A pouch cell stands on end inside a toy drone. One of these pads goes on each end, so that the cell neither rattles nor meets hard plastic when the toy is caught.

- Cell: 5.5 g; end face 17 × 7.5 mm with 1.5 mm corners.
- Gap between each end and the housing: 1 mm.
- The lower end stands in a well, 17.4 × 7.9 mm, on a flat floor. Two vents through the toy's belly, 1 mm wide and 7.4 mm either side of the middle, run 3 mm into this floor from the well's back edge.
- The upper end meets two flat seats, each 4.9 × 7.1 mm, centred 5.75 mm either side of the middle and 1.15 mm behind it.
- Load: a 15 N catch on the 32 g drone puts about 2.6 N on the cell, toward either end.
- The pad has to stay on the cell while the cell is lowered in.
- 400,000 a year, the same pad for both ends.

The pad must always be squeezed, or the cell is loose. I cut it from 1.5 mm foam, which the 1 mm gap compresses by a third and which still gives when the toy is caught.

At 16.5 × 7 mm it stays 0.25 mm inside the cell's edges all round, so it doesn't catch on the well as the cell goes down. Its 1.2 mm corners follow the cell's. It just reaches the outer edges of the upper seats, 8.2 mm from the middle against the pad's 8.25 mm; at the back the seats run on past it. There the catch presses with 2.6 N / 55 mm² = 0.05 MPa.

Self-adhesive EVA strip, cut on a steel-rule die, sticks to the cell before assembly and needs no glue on the line.

The lower pad bridges the two vents but doesn't guard the cell: a pin pushed up through one goes through the foam and into the lithium pouch, which can then catch fire. I've therefore asked the housing's designer to shorten both vents by 3 mm, from 8 to 5, at the end under the cell, before the toy is made. They then end outside the well, whose floor is closed under the pad. The pad stays as it is.

The model, in OpenSCAD:

```openscad
// Foam pad.

$fn = 96;

PAD_L = 16.5;
PAD_W = 7;
PAD_R = 1.2;
PAD_FREE = 1.5;

module rounded_rectangle(l, w, r) {
    offset(r = r)
        square([l - 2 * r, w - 2 * r], center = true);
}

linear_extrude(height = PAD_FREE)
    rounded_rectangle(PAD_L, PAD_W, PAD_R);
```
